Each side of the robot's nose needs a rail from the front corner post to the front panel. We need 600 a year.

Datum: the point where the side panel's inner face meets the post's front face, at the panel's lower edge. The panel runs forward and inward at 10.4 degrees to the centreline. The front panel's inner face is 178.5 mm ahead, parallel to the post's face. A 4 mm plate lies on the rail, its underside 20 mm up. A 20 mm square cross rail meets the rail's inner side at the front. Stay within 5 mm below the datum.

The side panel is held by two M4 screws, 18.7 and 158.7 mm along its inner face and 10 mm up; they need threads that survive repeated removal.

A kerb strike bends each rail by 40 N m in the vertical plane. The robot works outdoors.

The plate and the cross rail both suit a 20 mm square section, so I use stock 6063-T6 tube and saw it. With a 2 mm wall and rounded corners its section modulus is about 756 mm³, and 40 N m gives 53 MPa. Beside a weld this alloy yields at about 65 MPa. A 1.5 mm wall would reach 66 MPa, so 2 mm it is.

Post and front panel are parallel while the rail runs at 10.4 degrees between them. Both ends are therefore mitred by that angle, parallel to each other, and the tube is 181.5 mm long on its centreline.

A 2 mm wall is too thin for a lasting M4 thread. Two 6 mm holes, 140 mm apart in the outer wall only, take knurled rivet nuts. They sit at mid-height, where vertical bending stresses the wall least. The tube is powder coated with the welded frame.

CAD program (CadQuery, mm):

```python
"""Nose rail. The origin is the middle of the tube; x runs forward along it, and +y faces the side panel.

The brief's datum lies at (-92.6, 10, -10) on the left rail. The right rail is the same part turned over, with the datum at z = 10.
"""

import math
import cadquery as cq

SKIN = 1.5
HALF = 155
NOSE_HALF = 122
SHOULDER, NOSE = -268, -448
RIVET_NUT_D = 6
TUBE, TUBE_WALL, TUBE_CORNER = 20, 2, 2
CHEEK_SCREWS = (19, 159)  # along the side panel's outer face, from the plane of the post's front face; 0.3 less from the brief's datum
CHEEK_ANGLE = math.degrees(math.atan2(HALF - NOSE_HALF, SHOULDER - NOSE))

NOSE_RAIL_START = (SKIN + TUBE / 2) * math.tan(math.radians(CHEEK_ANGLE))
NOSE_RAIL_L = (SHOULDER - NOSE - SKIN) / math.cos(math.radians(CHEEK_ANGLE))

length = NOSE_RAIL_L
side_holes = [u - NOSE_RAIL_START - NOSE_RAIL_L / 2 for u in CHEEK_SCREWS]

bore = TUBE - 2 * TUBE_WALL
bar = (
    cq.Workplane("XY")
    .box(length + 2 * TUBE, TUBE, TUBE)
    .edges("|X")
    .fillet(TUBE_CORNER)
    .cut(cq.Workplane("XY").box(length + 4 * TUBE, bore, bore))
)

# both ends are mitred the same way, parallel to each other
skew = TUBE * math.tan(math.radians(CHEEK_ANGLE))
mitred = (
    cq.Workplane("XY")
    .polyline([
        (-length / 2 + skew, -TUBE),
        (length / 2 + skew, -TUBE),
        (length / 2 - skew, TUBE),
        (-length / 2 - skew, TUBE),
    ])
    .close()
    .extrude(TUBE, both=True)
)
bar = bar.intersect(mitred)

# rivet nut holes in the outer wall
holes = (
    cq.Workplane("XZ", origin=(0, TUBE / 2, 0))
    .pushPoints([(x, 0) for x in side_holes])
    .circle(RIVET_NUT_D / 2)
    .extrude(2 * TUBE_WALL, both=True)
)

result = bar.cut(holes)
```
